- Shields the column valves and their tubing on a chromatography system from knocks, while leaving them in view.
- Places are x/z in mm, from the cabinet's left edge and the bench.
- Four 10 mm posts stand out from the panel, at 467/530, 467/392, 658/513 and 670/433. Their ends are level and tapped M4.
- Column hoses of up to 12 mm come straight out at 545/518.5, 605/518.5, 542/428 and 602/428.
- Free area: x 440 to 700, z 365 to 590.
- It must stand a 50 N push and come off by hand, without tools, to reach the clamps behind.
- Splashes of buffer and caustic.
- 120 a year.

For 120 flat guards a year I rout them from 8 mm ABS sheet. A mould isn't worth making, and ABS shrugs off the splashes.

The guard is a grille of 220 by 205 mm. Wide slots, 161 mm long, run across it. Those at the hoses are 29 and 33 mm high, so all four hoses pass and the valves can be seen. The slimmest full rung is 15 mm high. With 50 N at its middle, 2000 N mm over 160 mm³ makes about 13 MPa, a third of what ABS bears.

The posts enter 10.3 mm sockets, 5 mm deep, in the back. They locate the guard and take any sideways knock, and 3 mm of plastic closes two of them to the front. The fourth post lies beyond the grille's right edge, so a round ear of 16 mm grows out there, with a 4.5 mm hole for a thumb screw. A second thumb screw goes through a like hole in the floor of the socket at 467/530. Undo both and the guard slides off forward along the hoses.

One screw wouldn't stand 50 N everywhere. The lower right corner lies 55 mm outside the line between the two lower posts, and with the ear's screw alone a push there tips the guard out of its upper sockets. Only that screw resists, 5 mm from its post's edge: 50 N x 50 mm / 5 mm makes 500 N, about all that a nylon M4 bears. The screw at 467/530 is 135 mm from that line, on the other side, and holds the corner with 50 N x 55 mm / 135 mm, about 20 N. The upper right corner asks the most: 50 N x 68 mm / 79 mm makes 43 N at the ear's screw. Both screws come undone by hand.

CAD program (CadQuery, mm):

```python
"""Guard. x and y are the brief's x and z; its back lies on z = 0 and its front faces +z."""

import cadquery as cq

CLEAR = {2.5: 2.9, 3: 3.4, 4: 4.5, 5: 5.5, 6: 6.6, 10: 11}
GUARD_X = (446, 666)
GUARD_Z = (376, 581)
GUARD_T = 8
GUARD_SOCKET = 5
GUARD_OPEN = (489, 650)
GUARD_SLOTS = [(549, 559), (504, 533), (468, 478), (420, 453)]
GUARD_SLITS = [(x, z) for x in ((489, 535), (600, 650)) for z in ((566, 571), (486, 491))]
GUARD_LIGHTS = [(x, (394, 408)) for x in ((489, 514), (622, 650))]  # under a rung, at either side of the broad foot
GUARD_POSTS = [(467, 530), (467, 392), (658, 513), (670, 433)]
GUARD_SCREWS = [GUARD_POSTS[0], GUARD_POSTS[-1]]  # thumb screws: with the ear's alone, a push at the lower right corner tips the guard off
POST_D = 10
KNOB_D = 16


def pierce(d, places, t):
    """Round holes through sheet on z = 0."""
    return cq.Workplane("XY").pushPoints(places).circle(d / 2).extrude(t)


def plate(x, y, length, width, r):
    return (
        cq.Workplane("XY")
        .center(x, y)
        .rect(length, width)
        .extrude(GUARD_T)
        .edges("|Z")
        .fillet(r)
    )


def between(xs, ys, r):
    return sum(xs) / 2, sum(ys) / 2, xs[1] - xs[0], ys[1] - ys[0], r


GUARD_OUTLINE = between(GUARD_X, GUARD_Z, 3)
GUARD_WINDOWS = [between(xs, zs, 2.2) for xs, zs in [(GUARD_OPEN, zs) for zs in GUARD_SLOTS] + GUARD_SLITS + GUARD_LIGHTS]

ear_y = GUARD_POSTS[-1][1]
ear = cq.Workplane("XY").pushPoints(GUARD_POSTS[-1:]).circle(KNOB_D / 2).extrude(GUARD_T)

guard = (
    plate(*GUARD_OUTLINE)
    .union(ear)
    .edges("|Z")
    .edges(
        cq.selectors.BoxSelector(
            (GUARD_X[1] - 1, ear_y - KNOB_D / 2, -1),
            (GUARD_X[1] + 1, ear_y + KNOB_D / 2, GUARD_T + 1),
        )
    )
    .fillet(4)
)

for window in GUARD_WINDOWS:
    guard = guard.cut(plate(*window))

guard = guard.cut(pierce(POST_D + 0.3, GUARD_POSTS, GUARD_SOCKET))
guard = guard.cut(pierce(CLEAR[4], GUARD_SCREWS, GUARD_T))

result = guard
```
